The front of a slow indoor robot must give way when it touches someone. This piece is its outer skin there; a sliding steel carrier moves it 10 mm backward. Positions are from a floor point on the centre line, x forward.

- Carrier: top at z 56, with 4.5 mm holes at x 288, y ±45 and ±90, and at x 266, y ±90. Screws come from below.
- The body above reaches x 314 and must not be touched first, even at full travel.
- Fixed skirt sides, about 497 mm apart inside at x 247 (at the top; 18 mm less at the hem), close in backward by 7° each.
- A fixed deck, z 130 to 138, has its front edge at x 292 in the middle. It must end the travel, also for 250 N at a corner.
- A thin fixed floor above the deck, top at z 185, has its front edge at x 310 in the middle. The bumper's top must pass over it.
- Three ultrasonic pairs (16 mm diameter, 23 apart) look out in front and at both corners, near z 160. An infrared receiver sits at z 176.
- Height: z 30 to 189. Yearly need: 20.

Travel decides the nose: it stands at x 326, 12 mm ahead of the body above, so it still leads after 10 mm. The ends run inside the skirt sides. These close in by 10 x tan 7° = 1.2 mm over the travel, so the bumper is made that much narrower, plus 1 mm of gap.

A 4 mm shelf lies on the carrier. Six bosses on it hold M4 inserts for the screws from below, and four gussets tie shelf and skin together. Higher up, a 4 mm rib copies the deck's edge at 10 mm distance. At the end of the travel it lands along the whole edge, so a blow at a corner is stopped near that corner. A 3 mm ledge on top covers the gap that the travel needs.

Rib, sockets for the sensors and skin come out as one piece in PA12 by powder printing. At 20 a year, a mould with that many undercuts wouldn't pay.

The model, in CadQuery:

```python
"""Bumper."""

import math
import cadquery as cq

WALL = 4  # formed shells and skirt
SEAM = 1  # gap between two shells
PLAY = 0.3  # round a cut or sintered piece in its opening
SKIRT_Z = 30
SLOT_Z0 = 189
SLOT_Z1 = 212
SIDE_Y, SIDE_TAPER, SIDE_LEAN = 221, 7, 2.5  # the side plane at x = 0 and the top of the slot
BACK_FULL = 0.56  # how full the round back is: 0.55 is an ellipse
BACK_ROWS = [(170, -316), (215, -317), (250, -311), (285, -298), (325, -283), (380, -269), (450, -260), (550, -251), (700, -240), (850, -231), (1000, -224), (1250, -213)]  # z, x of the back
SKIRT_ROWS = [(30, 9, 16, 22), (70, 5, 10, 11), (110, 2, 5, 5), (150, 0.5, 2, 1), (190, 0, 0, 0)]  # z, tuck of side, front and back
SKIRT_NOSE_X, SKIRT_CORNER, SKIRT_CREASE_X = 326, (308, 194), 249  # the bumper leads the front shell by more than its stroke
SONAR_Z, CORNER_SONAR_Z, SONAR_PITCH, SONAR_D, SONAR_DEEP = 155, 165, 23, 16, 13
BEACON_Z, BEACON_D, BEACON_DEEP = 176, 5, 6  # port over the front sonar, for the dock's infrared beacon
INSERT = {3: 5, 4: 8}  # length of the heat-set insert; its hole is 1 wider than the thread
BASE_Z = (26, 34)
DECK_Z = (130, 138)
DECK_OUTLINE = [(292, 60), (276, 186), (234, 228)]  # front of the lower deck
DECK_RADII = (300, 10)
BUMPER_TRAVEL, BUMPER_LEDGE_T, BUMPER_RIB, BUMPER_BOSS_H = 10, 3, 4, 14
BUMPER_SCREWS = [(288, 45), (288, 90), (266, 90)]  # left ones
CARRIAGE = (73.8, 60, 16)
CARRIER_T = 6
CARRIER_BAR = (258, 296, 100)
UP = cq.Vector(0, 0, 1)
FORE = (1, 0, 0)
LEFT = (0, 1, 0)


def tan(degrees):
    return math.tan(math.radians(degrees))


def both_y(points):
    """Points (x, y) and their twins across y = 0, in the order of an outline."""
    return [*points, *((x, -y) for x, y in points[::-1])]


def both_x(points):
    return [*points, *((-x, y) for x, y in points[::-1])]


def prism(points, start, end):
    """An outline drawn up from start to end."""
    return cq.Workplane("XY", origin=(0, 0, start)).polyline(points).close().extrude(end - start)


def curve(rows, at, column=1):
    """A smooth value between rows (place, value, ...), which never overshoots them."""
    places, values = [r[0] for r in rows], [r[column] for r in rows]
    rates = [(values[k + 1] - values[k]) / (places[k + 1] - places[k]) for k in range(len(rows) - 1)]
    slopes = [rates[0], *(2 * p * q / (p + q) if p * q > 0 else 0 for p, q in zip(rates, rates[1:])), rates[-1]]
    k = sum(place <= at for place in places[1:-1])
    step = places[k + 1] - places[k]
    t = (at - places[k]) / step
    return (1 + 2 * t) * (1 - t) ** 2 * values[k] + t * (1 - t) ** 2 * step * slopes[k] + t * t * (3 - 2 * t) * values[k + 1] + t * t * (t - 1) * step * slopes[k + 1]


def side_y(x, z):
    return SIDE_Y + x * tan(SIDE_TAPER) - (z - SLOT_Z1) * tan(SIDE_LEAN)


def back_point(t, x0, y0, back):
    """The left half of the round back: t runs from 0 at (x0, y0), where it leaves the side, to 1 in the middle."""
    start, end, corner = cq.Vector(x0, y0, 0), cq.Vector(back, 0, 0), cq.Vector(back, y0 - (x0 - back) * tan(SIDE_TAPER), 0)
    poles = [start, start + (corner - start) * BACK_FULL, end + (corner - end) * BACK_FULL, end]
    return sum((p * w for p, w in zip(poles, ((1 - t) ** 3, 3 * t * (1 - t) ** 2, 3 * t * t * (1 - t), t ** 3))), cq.Vector(0, 0, 0))


def skirt_point(t, z):
    return back_point(t, 0, side_y(0, SLOT_Z0) - curve(SKIRT_ROWS, z, 1), curve(BACK_ROWS, SLOT_Z0) + curve(SKIRT_ROWS, z, 3)) + cq.Vector(0, 0, z)


def normal(surface, t, z):
    return (surface(t + 0.001, z) - surface(t - 0.001, z)).cross(surface(t, z + 1) - surface(t, z - 1)).normalized()


def sunk(surface, t, z, depth):
    """The point at the same height that lies depth under the surface."""
    out = normal(surface, t, z)
    level = cq.Vector(out.x, out.y, 0)
    return surface(t, z) - level * (depth / level.Length ** 2)


def flipped(point):
    return cq.Vector(point.x, -point.y, point.z)


def skirt_corners(z, depth):
    """Crease, front corner and nose of the skirt's left half."""
    side, front = curve(SKIRT_ROWS, z, 1) + depth, curve(SKIRT_ROWS, z, 2) + depth
    crease_x = SKIRT_CREASE_X - 0.4 * front
    return (
        cq.Vector(crease_x, side_y(crease_x, SLOT_Z0) - side, z),
        cq.Vector(SKIRT_CORNER[0] - front, SKIRT_CORNER[1] + 0.6 * front - side, z),
        cq.Vector(SKIRT_NOSE_X - front, 0, z),
    )


def skirt(depth):
    rings = []
    for z in range(SKIRT_Z - 10, SLOT_Z0 + 12, 36):
        left = [sunk(skirt_point, k / 10, z, depth).toTuple()[:2] for k in range(11)]
        back = left + [(x, -y) for x, y in left[-2::-1]]
        crease, corner, nose = skirt_corners(z, depth)
        ring = (
            cq.Workplane("XY", origin=(0, 0, z))
            .moveTo(corner.x, corner.y)
            .lineTo(crease.x, crease.y)
            .lineTo(*back[0])
            .spline(back, parameters=list(range(len(back))))
            .lineTo(crease.x, -crease.y)
            .lineTo(corner.x, -corner.y)
            .threePointArc((nose.x, 0), (corner.x, corner.y))
            .wire()
        )
        rings.append(ring.val())
    return cq.Workplane(obj=cq.Solid.makeLoft(rings))


CARRIER_Z = BASE_Z[1] + CARRIAGE[2]


def sonar_planes():
    (crease, corner, _), nose = skirt_corners(CORNER_SONAR_Z, 0), skirt_corners(SONAR_Z, 0)[2]
    middle, out = (crease + corner) * 0.5, (crease - corner).cross(UP)
    return {
        "front": cq.Plane(nose, LEFT, FORE),
        "left": cq.Plane(middle, UP.cross(out), out),
        "right": cq.Plane(flipped(middle), UP.cross(flipped(out)), flipped(out)),
    }


def sonar_socket(body, plane):
    floor = cq.Workplane(plane).workplane(offset=-SONAR_DEEP)
    block = floor.placeSketch(cq.Sketch().rect(54, 28).vertices().fillet(4)).extrude(SONAR_DEEP - 2)
    bores = floor.rarray(SONAR_PITCH, 1, 2, 1).circle((SONAR_D + 0.6) / 2).extrude(SONAR_DEEP + 5)
    return body.union(block).cut(bores)


def beacon_port(body, plane):
    floor = cq.Workplane(plane).workplane(offset=-BEACON_DEEP)
    block = floor.placeSketch(cq.Sketch().rect(18, 10).vertices().fillet(2)).extrude(BEACON_DEEP - 2)
    bore = floor.circle((BEACON_D + PLAY) / 2).extrude(BEACON_DEEP + 5)
    return body.union(block).cut(bore)


def bumper_room():
    """What the bumper takes of the skirt: the nose and both corners."""
    narrowing = BUMPER_TRAVEL * tan(SIDE_TAPER)  # its ends slide inside the skirt's sides, from seams at the creases
    ends = [(skirt_corners(z, WALL)[0].y - narrowing - SEAM, z) for z in range(SKIRT_Z - 10, SLOT_Z0 + 12, 36)]
    start = SKIRT_CREASE_X - 9
    return cq.Workplane("YZ", origin=(start, 0, 0)).polyline(both_x(ends)).close().extrude(400 - start)


ahead, seat, rib_z = both_y([(SKIRT_CREASE_X, 300), (400, 300)]), CARRIER_Z + CARRIER_T, sum(DECK_Z) / 2
(back, _, wide), half, clear = CARRIER_BAR, BUMPER_RIB / 2, DECK_OUTLINE[0][0] + BUMPER_TRAVEL + SEAM
gusset = [(back, seat), (back, seat + BUMPER_BOSS_H), (clear, DECK_Z[0] - 2), (clear, DECK_Z[1]), (SKIRT_NOSE_X, BEACON_Z), (400, BEACON_Z), (400, seat)]
skirt_outer, skirt_middle, skirt_inner = skirt(0), skirt(WALL / 2), skirt(WALL)

# shelf on the carrier
inside = prism(both_y([(back, wide), (400, wide + 100)]), seat, seat + BUMPER_RIB).edges("|Z").edges("<X").fillet(4)
bosses = cq.Workplane("XY", origin=(0, 0, seat)).pushPoints(both_y(BUMPER_SCREWS)).circle(6).extrude(BUMPER_BOSS_H)
inside = inside.union(bosses)
for _, y in both_y(BUMPER_SCREWS[:2]):
    inside = inside.union(cq.Workplane("XZ", origin=(0, y, 0)).polyline(gusset).close().extrude(half, both=True))

# At the end of the stroke this rib bears on the lower deck's whole front edge.
deck = (
    prism(both_y(DECK_OUTLINE), *DECK_Z)
    .edges("|Z").edges(">>X[1]").fillet(DECK_RADII[1])
    .edges("|Z").edges(">X").fillet(DECK_RADII[0])
    .translate((BUMPER_TRAVEL, 0, 0))
)
inside = inside.union(prism(ahead, rib_z - half, rib_z + half).cut(deck)).intersect(skirt_middle)

# ledge over the stroke's gap
ledge = (
    prism(ahead, SLOT_Z0 - BUMPER_LEDGE_T, SLOT_Z0)
    .intersect(skirt_middle)
    .cut(skirt_inner.translate((-BUMPER_TRAVEL, 0, 0)))
)

insert_holes = (
    cq.Workplane("XY", origin=(0, 0, seat))
    .pushPoints(both_y(BUMPER_SCREWS))
    .circle((4 + 1) / 2)
    .extrude(INSERT[4] + 3)
)

bumper = (
    skirt_outer
    .intersect(prism(both_y([(200, 300), (400, 300)]), SKIRT_Z, SLOT_Z0))
    .cut(skirt_inner)
    .union(inside)
    .union(ledge)
    .intersect(bumper_room())
    .cut(insert_holes)
)
for plane in sonar_planes().values():
    bumper = sonar_socket(bumper, plane)
bumper = beacon_port(bumper, cq.Plane(skirt_corners(BEACON_Z, 0)[2], LEFT, FORE))

result = bumper
```
